Behind the robot's foot, three large connectors bring in motor power, process lines and data. Please design what holds them.

Measure from the robot's main axis and from the top of a cast plinth. The connectors sit on an upright face 512 mm from the axis, 90 mm above the plinth, at −95, 0 and +95 mm across. Each needs an opening 36 wide and 108 high, and four M4 fixings at ±16 and ±65 mm from its centre. The plinth's top reaches out to 391 mm from the axis and has three M8 threads, 365 mm out, at −110, 0 and +110 mm.

A round cover of 450 mm inner radius surrounds the foot. Its window is 340 mm wide and runs from 4 mm below the plinth's top to 184 above. Cables pass inward, so the back stays open.

Someone seating a plug may push with 300 N. Dust and splashes occur. 300 a year.

An open-backed tray suits this: a 330 × 180 mm face with four flanges, laser-cut from 3 mm DC01 and folded, then painted. It needs no tooling of its own.

The lower flange is 170 mm deep and doubles as the foot. It lies on the plinth and has three 9 mm holes. The other three flanges are 95 mm deep, so the sides end just inside the round cover, which is about 419 mm from the axis there. The box clears the window by 5 mm at each side and 4 mm above and below.

A 300 N push, 90 mm up, puts 27 N m into the foot. Across the screw holes that is 27,000 / (291 × 3² / 6) = 62 N/mm².

The flanges stop 6 mm short of each corner, so they fold freely and need no welding. Twelve 5.4 mm holes take clinch nuts, because 3 mm of sheet gives M4 screws little thread and nobody can hold a nut behind.

Unsealed, a slot about 4 mm wide along each corner would let dust and splashes in beside the live backs of the connectors. Polyurethane sealant therefore fills all four slots after painting, and the 6 mm notch at the front of each, with tape behind it until it sets. It is built out to the box's square corners, so that the window's seal can bear there too.

The gap round the window lets them in too, and its seal belongs to the round cover. The cover's designer is asked for a rubber edge seal all round the window, with a lip 10 mm high that rests on the box. That is twice the gap at the sides, and more than the √(5² + 4²) = 6.4 mm across the corners, so the lip bends and bears all round. It must turn outward, because the box's sides end only 2 mm inside the cover. Without this seal the gap stays open.

CAD program (CadQuery, mm):

```python
"""Connector box.

The part's origin is the middle of its outer face, 512 from the robot's main axis and 90 above the plinth's top; z points inward and y up.
The heights BOX_LOW and BOX_HIGH count from the underside of the robot's base, 255 below the plinth's top.
"""

import cadquery as cq

CLEAR = {3: 3.4, 4: 4.5, 5: 5.5, 6: 6.6, 8: 9, 10: 11, 12: 13.5, 16: 17.5, 24: 26}
BOX_WIDTH, BOX_LOW, BOX_HIGH, BOX_FACE, BOX_DEPTH, BOX_SOLE, BOX_SHEET = 330, 255, 435, 512, 95, 170, 3
BOX_SCREWS = [(x, BOX_FACE - 365) for x in (-110, 0, 110)]
BOX_SOCKETS = [(x, 0) for x in (-95, 0, 95)]  # motors, process, data
HAN_HOLE, HAN_SCREWS = (36, 108), [(x, y) for x in (-16, 16) for y in (-65, 65)]  # Han 24B panel cut-out


def bend_section(radius, sheet, leg, back):
    """Section of a flange that stands up from a sheet lying on z = 0, with its outer face at 0 and the sheet toward -r."""
    outer = radius + sheet
    return (
        cq.Workplane("XZ")
        .moveTo(-back, 0)
        .lineTo(-outer, 0)
        .tangentArcPoint((0, outer), relative=False)
        .lineTo(0, leg)
        .lineTo(-sheet, leg)
        .lineTo(-sheet, outer)
        .tangentArcPoint((-outer, sheet), relative=False)
        .lineTo(-back, sheet)
        .close()
    )


BOX_RADIUS = 3
BOX_FLANGES = [
    (0, BOX_WIDTH, BOX_HIGH - BOX_LOW, BOX_DEPTH),
    (180, BOX_WIDTH, BOX_HIGH - BOX_LOW, BOX_DEPTH),
    (90, BOX_HIGH - BOX_LOW, BOX_WIDTH, BOX_DEPTH),
    (270, BOX_HIGH - BOX_LOW, BOX_WIDTH, BOX_SOLE),
]
BOX_NUTS, CLINCH_HOLE = [(x + dx, y + dy) for x, y in BOX_SOCKETS for dx, dy in HAN_SCREWS], 5.4

corner = BOX_RADIUS + BOX_SHEET  # the flanges stop this far short of each corner; sealant fills the slots after painting
box = cq.Workplane("XY").box(
    BOX_WIDTH - 2 * corner, BOX_HIGH - BOX_LOW - 2 * corner, BOX_SHEET, centered=(True, True, False)
)
for turn, across, along, leg in BOX_FLANGES:
    flange = bend_section(BOX_RADIUS, BOX_SHEET, leg, corner + 5).extrude(along / 2 - corner, both=True)
    box = box.union(flange.translate((across / 2, 0, 0)).rotate((0, 0, 0), (0, 0, 1), turn))

sockets = cq.Workplane("XY").pushPoints(BOX_SOCKETS).rect(*HAN_HOLE).extrude(5, both=True)
nuts = cq.Workplane("XY").pushPoints(BOX_NUTS).circle(CLINCH_HOLE / 2).extrude(BOX_SHEET)
screws = (
    cq.Workplane("XZ", origin=(0, -(BOX_HIGH - BOX_LOW) / 2, 0))
    .pushPoints(BOX_SCREWS)
    .circle(CLEAR[8] / 2)
    .extrude(-BOX_SHEET)
)
box = box.cut(sockets).cut(nuts).cut(screws)

result = box
```
